- Guides the piston rod where it leaves a gas ram in a combat robot.
- Rod: hard-chromed, 34.9 mm diameter, sliding 268 mm in short single shots, at a mean speed of up to 4.3 m/s.
- Seat: a 40 mm bore in an aluminium gland, 20 mm deep, ending at a shoulder with a 35.2 mm hole. The gland's wall around it is only 2.5 mm.
- A rod seal and wiper sit beyond the shoulder. A rubber-like bumper with a 38 mm bore lies against the open end.
- Side load: up to 1 kN from knocks; greased at assembly.
- Must stay put without screws. A single piece is needed each year.

Short fast strokes with a little grease suit phosphor bronze on chrome. The bush fills the whole 20 mm seat, and 1 kN over 35 x 20 mm is only 1.4 MPa.

It is held by a press fit: the outside is turned to 40.08 mm for the 40 mm bore. More interference would strain the gland's thin wall. Pressing closes the bore by about 0.05 mm, so I turn it to 35.05 mm. It ends near 35.0 mm, which leaves 0.1 mm around the rod's diameter. The shoulder stops it at one end, so no flange is needed.

It is turned from bar. All four edges have 0.5 mm chamfers; the outer one leads it into the gland and the inner ones keep a sharp edge off the chrome.

The part in FreeCAD (millimetres):

```python
"""Guide bush."""

import FreeCAD as App
import Part
from FreeCAD import Vector

EDGE = 0.5
PRESS, CLOSE_IN = 0.08, 0.05  # oversize of a bronze bush, and what its bore is turned larger because pressing closes it
ROD_D = 35
GUIDE_D = 40
GUIDE_L = 20


def half_section(points):
    """Half of a turned piece, from (radius, z)."""
    corners = [Vector(r, 0, z) for r, z in points]
    return Part.Face(Part.makePolygon(corners + corners[:1]))


def ring_section(bore, outside, z0, z1, edge=EDGE):
    ri, ro = bore / 2, outside / 2
    return half_section([
        (ri + edge, z0),
        (ri, z0 + edge),
        (ri, z1 - edge),
        (ri + edge, z1),
        (ro - edge, z1),
        (ro, z1 - edge),
        (ro, z0 + edge),
        (ro - edge, z0),
    ])


bore = ROD_D + CLOSE_IN
outside = GUIDE_D + PRESS
length = GUIDE_L
edge = EDGE

result = ring_section(bore, outside, 0, length, edge).revolve(Vector(0, 0, 0), Vector(0, 0, 1), 360)
Part.show(result)
```
